We need a cross member for the base of a welded steel cart on castors; 240 a year. It spans between the inner faces of two 60 mm square uprights or side members, 676 mm apart. A 4 mm floor plate lies on top. At the cart's ends, 12 mm castor pads are welded against the underside, 60 mm below the plate.

Measured from one end face, the plate has 8 mm holes over the member's centre line at 38 and 638 mm. It is held there by M6 screws and must come off from above; nobody can reach inside the frame afterwards.

Allow 1000 N at mid-span from loaded drawers. The cart stands beside machine tools, so expect some coolant.

The height between floor plate and castor pads is 60 mm, and so are the members it meets. A 60 x 60 x 3 mm box tube therefore fits flush all round and needs only a square saw cut at 676 mm.

As a simply supported beam it carries 1000 x 676 / 4 = 169 N m. With a section modulus of about 11,900 mm³ that is 14 MPa, and the sag is under 0.1 mm. The wall is there for welding and thread fixings more than for strength.

A 3 mm wall is thin for an M6 thread that is used again, and a nut can't be held inside a closed tube. So the top wall has two 9 mm holes, countersunk to 11 mm, for blind rivet nuts whose heads lie flush under the plate. They are drilled after welding, through a template, because weld shrinkage would move them. Powder coating follows.

The model, in build123d:

```python
"""Floor rail."""

from collections import namedtuple
from functools import cache
from build123d import *

RIVET_HOLE = 9
RIVET_HEAD = 11
LENGTH, WIDTH = 1100, 800
SKIRT, DECK, MOUNT = 160, 925, 1062  # heights: the panels' lower edge, the deck, the arm's mounting face
PEDESTAL = 255  # its depth
SHEET = 2
BEND_R = 2
TUBE, TUBE_WALL, TUBE_R, RAIL_W = 60, 3, 5, 40  # frame
SIDE_RAIL_H, FRONT_RAIL_H = 80, 120
ARM_PLATE = 20
REAR = LENGTH / 2
SIDE = WIDTH / 2
STEP = REAR - PEDESTAL  # the pedestal's front
FRAME_X, FRAME_Y = REAR - SHEET, SIDE - SHEET  # the frame's outer faces
SPAN_Y = FRAME_Y - TUBE  # half the distance between the posts
SIDE_FROM, SIDE_TO = TUBE - FRAME_X, STEP + SHEET  # the side rails' ends
SCREW_IN = 49  # panel screws, from a corner
FRONT_SCREW_Z, COLUMN_SCREW_Z = (242, 575, 823), (242, 575, 862, 960)
FRONT_SCREW_Y, BRACE_SCREW_X = 98, 376
LOW_SCREW_Z, LOW_SCREW_X = 207, (-436, -238, 82, 279)
TOP_SCREW_Z, TOP_SCREW_X = 862, tuple(-472 + 189 * k for k in range(5))
FLOOR_SCREW_Y = 300
HANDLE_Y = 213
HANDLE_Z = 900
HANDLE_HOLES = 128
POST_X = (-408, -13)
POST_Y = 369
Holes = namedtuple("Holes", "places d depth thread thread_depth sink reamed through", defaults=(0, 0, 0, False, False))  # each place has z out of the face


def plain(places, d, depth, sink=0, through=True):
    return Holes(places, d, depth, sink=sink, through=through)


def rivet_holes(places, wall):
    return plain(places, RIVET_HOLE, wall, RIVET_HEAD)


def facing(point, way):
    return Location(Plane(origin=point, z_dir=way))


def drill(*sets):
    """Cuts sets of holes into the part being built."""
    for holes in sets:
        r, wall = holes.d / 2, []
        if holes.sink:
            wall = [(holes.sink / 2 + 1, 1), (r, r - holes.sink / 2)]
        elif holes.thread:
            wall = [(holes.thread / 2, 0), (holes.thread / 2, -holes.thread_depth)] + [(r, -holes.thread_depth)] * (not holes.through)
        wall = (wall or [(r, 0)]) + [(r, -holes.depth)] * (holes.depth > holes.thread_depth)
        point = 0.6 * r * (holes.reamed and not holes.through)
        tool = Solid.revolve(outline([(0, wall[0][1]), *wall, (0, -holes.depth - point)], Plane.XZ).face(), 360, Axis.Z).rotate(Axis.Z, 37)
        with Locations(*holes.places):
            add(tool, mode=Mode.SUBTRACT)


def outline(points, plane=Plane.XY):
    """A closed sketch through points; a third number chamfers that corner, or rounds it if negative."""
    corners = [p[:2] for p in points]
    clockwise = sum(a[0] * b[1] - a[1] * b[0] for a, b in zip(corners, corners[1:] + corners[:1])) < 0
    with BuildSketch() as sketch:
        Polygon(*corners[::-1] if clockwise else corners, align=None)
        for u, v, size in (p for p in points if len(p) == 3):
            corner = sketch.vertices().sort_by_distance((u, v, 0))[0]
            chamfer(corner, size) if size > 0 else fillet(corner, -size)
    return plane * sketch.sketch


POST_HOLE = SCREW_IN - SHEET - TUBE / 2
DECK_UNDER, PLATE_UNDER = DECK - SHEET, MOUNT - ARM_PLATE
LOW_Z, SIDE_RAIL_Z, FRONT_RAIL_Z, RAIL_Y = SKIRT + TUBE / 2, DECK_UNDER - SIDE_RAIL_H / 2, DECK_UNDER - FRONT_RAIL_H / 2, FRAME_Y - RAIL_W / 2
HANDLE_SCREW_Y = [side * HANDLE_Y + end * HANDLE_HOLES / 2 for side in (-1, 1) for end in (-1, 1)]
BRACE_FROM = SIDE_TO + TUBE


def wall_holes(points, way):
    return rivet_holes([facing(p, way) for p in points], TUBE_WALL)


def post_holes(heights):
    return [wall_holes([(-TUBE / 2, POST_HOLE, z - SKIRT) for z in heights], (-1, 0, 0)), wall_holes([(POST_HOLE, -TUBE / 2, z - SKIRT) for z in heights], (0, -1, 0))]


def low_rail(side):
    return "X", TUBE, TUBE, SIDE_TO - SIDE_FROM, [wall_holes([(x - SIDE_FROM, side * TUBE / 2, LOW_SCREW_Z - LOW_Z) for x in LOW_SCREW_X], (0, side, 0))]


def top_rail(side):
    return "X", RAIL_W, SIDE_RAIL_H, SIDE_TO - SIDE_FROM, [wall_holes([(x - SIDE_FROM, side * RAIL_W / 2, TOP_SCREW_Z - SIDE_RAIL_Z) for x in TOP_SCREW_X], (0, side, 0)),
                                                          wall_holes([(x - SIDE_FROM, side * (POST_Y - RAIL_Y), SIDE_RAIL_H / 2) for x in POST_X], (0, 0, 1))]


FRAME_TUBES = {  # axis, wide, high, long, holes
    "Front post": ("Z", TUBE, TUBE, DECK_UNDER - BEND_R - 1 - SKIRT, post_holes(FRONT_SCREW_Z)),
    "Column post": ("Z", TUBE, TUBE, PLATE_UNDER - SKIRT, post_holes(COLUMN_SCREW_Z)),
    "Near low rail": low_rail(-1),
    "Far low rail": low_rail(1),
    "Near top rail": top_rail(-1),
    "Far top rail": top_rail(1),
    "Floor rail": ("X", TUBE, TUBE, 2 * SPAN_Y, [wall_holes([(SPAN_Y + side * FLOOR_SCREW_Y, 0, TUBE / 2) for side in (-1, 1)], (0, 0, 1))]),
    "Column rail": ("X", TUBE, TUBE, 2 * SPAN_Y, []),
    "Column brace": ("X", TUBE, TUBE, FRAME_X - TUBE - BRACE_FROM, [wall_holes([(BRACE_SCREW_X - BRACE_FROM, -TUBE / 2, 0)], (0, -1, 0))]),
    "Front rail": ("X", RAIL_W, FRONT_RAIL_H, 2 * SPAN_Y, [wall_holes([(SPAN_Y + y, RAIL_W / 2, z - FRONT_RAIL_Z) for y, z in [(-FRONT_SCREW_Y, FRONT_SCREW_Z[-1]), (FRONT_SCREW_Y, FRONT_SCREW_Z[-1]), *[(y, HANDLE_Z) for y in HANDLE_SCREW_Y]]], (0, 1, 0))]),
    "Deck rail": ("X", RAIL_W, RAIL_W, 2 * (FRAME_Y - RAIL_W), []),
}


@cache
def make_frame_tube(name):
    axis, wide, high, length, holes = FRAME_TUBES[name]
    with BuildPart() as tube:
        with BuildSketch(Plane.YZ if axis == "X" else Plane.XY):
            RectangleRounded(wide, high, TUBE_R)
            RectangleRounded(wide - 2 * TUBE_WALL, high - 2 * TUBE_WALL, TUBE_R - TUBE_WALL, mode=Mode.SUBTRACT)
        extrude(amount=length)
        drill(*holes)
    return tube.part


result = make_frame_tube('Floor rail')
```
